The cover of an outdoor control box is held by four stainless M6 screws, and I want a threaded boss for each. It is welded into the box's sealing rim, a 2 mm plate of 304 with a 10.2 mm hole.

Measured from the rim's outer face, the boss must stop the cover's inner face at 2.8 mm, because the foam gasket between them should be squeezed to just that. The cover is 1.5 mm thick and its screws are 12 mm long under the head.

Behind the rim the box's walls come within 7 mm of the boss's axis. A spring drive slides past on the other side, so keep to that radius all round. Rain gets at the screws, and the box must stay IP44 inside. The cover comes off at each service. At four a breaker, we need 6,000 a year.

The boss has two jobs: to hold a screw and to set the gasket's squeeze. A 10 mm spigot passes through the rim and stands against the cover. It is 4.8 mm long, 2 mm for the rim and 2.8 mm for the gasket. The screw then clamps cover against metal, and tightening it harder cannot crush the foam.

Behind the rim the body is 12 mm across. Its shoulder rests on the plate and fixes the spigot's height before welding, and 1 mm stays free to the wall.

The thread is blind, so water that follows a screw gets no further. The screw reaches 12 − 1.5 = 10.5 mm in, and the thread is 12 mm deep. Its core hole runs on to 14 mm for the tap, which leaves 4 mm of solid end in a total length of 18 mm.

It is 304, like the rim it is welded to, and does not rust round the thread. But stainless screws can gall and seize in a stainless thread, so they need anti-seize paste when they are first fitted and at each service. Round and stepped, it is turned from bar.

The part in FreeCAD (millimetres):

```python
"""Door boss. Its z points out of the box, from 0 at the cover's inner face; the rim's outer face lies at z = -2.8."""

import FreeCAD as App
import Part
from FreeCAD import Vector

BOX_Y = (305, 471)
DOOR_Y = 475.8
DOOR_BOSS_L = 18
DOOR_SPIGOT = 10
DOOR_THREAD = 12
PITCHES = {3: 0.5, 4: 0.7, 5: 0.8, 6: 1, 8: 1.25, 10: 1.5, 12: 1.75, 20: 2.5}
CORE_DRILLS = {3: 2.5, 4: 3.3, 5: 4.2, 6: 5, 8: 6.8, 10: 8.5, 12: 10.2}
Z = Vector(0, 0, 1)


def drill(shape, d, start, way, depth):
    return shape.cut(Part.makeCylinder(d / 2, depth, start, way))


def blind_thread(shape, d, start, way, depth):
    """The core hole runs on two pitches under the thread."""
    shape = drill(shape, d, start, way, depth)
    return drill(shape, CORE_DRILLS[d], start, way, depth + 2 * PITCHES[d])


def make_door_boss():  # its spigot passes frame and gasket, and stops the door
    spigot = DOOR_Y - BOX_Y[1]
    body = Part.makeCylinder(6, DOOR_BOSS_L - spigot, Vector(0, 0, -DOOR_BOSS_L))
    rim = [e for e in body.Edges if abs(e.CenterOfMass.z + DOOR_BOSS_L) < 0.01]
    body = body.makeFillet(1, rim)
    body = body.fuse(Part.makeCylinder(DOOR_SPIGOT / 2, spigot, Vector(0, 0, -spigot))).removeSplitter()
    return blind_thread(body, 6, Vector(0, 0, 0), -Z, DOOR_THREAD)


result = make_door_boss()
Part.show(result)
```
